- The start button of a toy rabbit, on top of its head. It should look like a tuft of hair.
- Datum: the top of the contact pad under the button, at rest; x runs across the head.
- The pad is a soft dome 3.8 mm across on top, and closes after 0.3 mm. Stroke: 1 mm, downward.
- Two ribs in the head, from x = 10.2 to 11.7 mm on either side, hold the button. Each has a slot 4.4 mm wide, from -1 to 1.8 mm in height, closed when the head's halves meet.
- The crown of the head is 5.3 mm above the datum. Its opening will follow the button.
- The ears' hubs begin 17 mm from the middle.
- A child will grip it: 90 N pull, 50 N press.
- 100,000 a year.

Hair that a toddler can grab must be held by something stronger than a snap. I make the button one ABS moulding: three round-topped tufts over a flat bar whose ends sit in the slots of the ribs. The head closes round them, and the slots end the stroke both ways.

The bar is 25.4 mm long, 4 mm wide and 1.8 mm thick, which leaves 1 mm of travel in a 2.8 mm slot. The tufts are about 19 mm wide together, so only short stubs stick out and the bending stays small. Under the 90 N pull each stub carries 45 N at roughly 1.5 mm, about 31 MPa. The wall behind it, left to itself, would be worked harder. The hollows cut the bar away inside the tufts, so each stub would hang on a 1.3 mm wall: 45 N at 2.15 mm, on a strip 4 mm wide, gives about 86 MPa. The wall's curve spreads some of that, but ABS yields at about 40 MPa, so the wall alone can't be trusted with the pull. That is why an upright web stands behind each stub, 0.8 mm thick at the foot, on the middle line from the end wall to the post and from the foot up to the tufts' roof. Joined to the wall over 7 mm of height, 2.8 mm from the load, the web takes the 45 N at about 19 MPa. By that sum the stubs are the hardest-worked spot. But they are only 1.8 mm high and load the web at its foot, not evenly over the 7 mm, so I'd test the stubs and the wall behind them under the full pull.

The middle tuft rises 14.5 mm from the foot and shows about 9 mm above the head. The side ones are lower and narrower. All three are hollow with 1.3 mm walls, to avoid sink marks and save plastic. A 2.6 mm post down the middle presses the pad, together with the webs' ends beside it. It is 2.9 mm thick where it meets the crown of the middle tuft, more than twice the wall, so a slight sink will still show at that tip. The webs widen with the draft to about 1 mm at the roof, so a faint line may show along the tufts as well.

The model, in CadQuery:

```python
"""Forelock key. Three tufts over two tabs, which stand on z = 0."""

import math
import cadquery as cq

DRAFT = 0.6  # degrees, on walls, ribs and bosses
SLOPE = math.tan(math.radians(DRAFT))
KEY_WALL = 1.3
HEAD_RIB = (10.2, 11.7)
FORELOCK_TAB = 1.8
FORELOCK_WEB = 0.8  # at the foot; it backs the bar's ends inside the tufts
TUFTS = [(0, 5.4, 9.1), (-5.4, 4, 7.1), (5.4, 4, 7.1)]  # x, radius and height of each tuft's round


def bullet(x, low, top, r):
    """A drafted round that starts flat at low and ends in a ball of radius r about top."""
    long, s, c = top - low, math.sin(math.radians(DRAFT)), math.cos(math.radians(DRAFT))
    return (
        cq.Workplane("XZ")
        .lineTo(r / c + long * SLOPE, 0)
        .lineTo(r * c, long + r * s)
        .threePointArc((r * math.sqrt(0.5), long + r * math.sqrt(0.5)), (0, long + r))
        .close()
        .revolve(360, (0, 0), (0, 1))
        .translate((x, 0, low))
    )


def tufts(grow, low):
    body = cq.Workplane()
    for x, r, top in TUFTS:
        body = body.union(bullet(x, low, top, r + grow))
    return body


tab = (
    cq.Workplane()
    .box(2 * HEAD_RIB[1] + 2, 4, FORELOCK_TAB, centered=(True, True, False))
    .edges("|Z")
    .fillet(1)
)

# the hollows leave a web standing on the middle line, from the foot to the roof
z0, z1 = -1, 16
foot, roof = FORELOCK_WEB / 2 + SLOPE * z0, FORELOCK_WEB / 2 + SLOPE * z1
web = (
    cq.Workplane("YZ")
    .polyline([(-foot, z0), (foot, z0), (roof, z1), (-roof, z1)])
    .close()
    .extrude(15, both=True)
)
hollows = tufts(-KEY_WALL, -0.1).cut(web)

pin = cq.Workplane().circle(2.6 / 2).extrude(TUFTS[0][2] + TUFTS[0][1] - 0.8, taper=-DRAFT)

result = tufts(0, 0).union(tab).cut(hollows).union(pin)
```
